- Water that gets into a robot's electronics housing must not run across the floor and down a cable slot into the hull. This part guards one slot.
- Datum: the slot's centreline on the flat aluminium floor, x toward the housing's side wall.
- The slot is 20 mm wide and 131 long, with 9.5 mm corner radii. Cables use its full opening.
- The side wall's inner face is at x = 14.
- On the other side, an equipment tray ends at x = −15, with its underside 10 mm above the floor.
- No load but the touch of cables, which must not be cut.
- 20 a year, two per robot.

A low, closed rim round the slot is all that is needed; water then has to stand as deep as the rim before it goes over. I laser-cut it as a ring from 5 mm 5052 sheet, so the sheet's thickness is the rim's height and nothing needs folding or a welded corner. At 5 mm it also stays below the tray's underside.

The opening repeats the slot, so no ledge catches the cables. The ring is 3.5 mm wide all round. That makes it 27 × 138 mm outside, leaves 0.5 mm to the side wall and 1.5 mm to the tray's edge in plan, and still gives a continuous band for adhesive.

Bonding needs no screw holes, which would be new leaks through the floor. Tumbling takes the edge off the laser cut where cables lie against it.

The model, in CadQuery:

```python
"""Coaming."""

import cadquery as cq

DECK_SLOT = (-10, 10, -86, 45)
COAMING = (3.5, 5)


def block(x0, x1, y0, y1, z0, z1, r):
    return (
        cq.Workplane("XY", origin=((x0 + x1) / 2, (y0 + y1) / 2, z0))
        .rect(x1 - x0, y1 - y0)
        .extrude(z1 - z0)
        .edges("|Z")
        .fillet(r)
    )


def make_coaming():
    (x0, x1, y0, y1), (width, height) = DECK_SLOT, COAMING
    rim = block(x0 - width, x1 + width, y0 - width, y1 + width, 0, height, 9.5 + width)
    return rim.cut(block(*DECK_SLOT, 0, height, 9.5))


result = make_coaming()
```
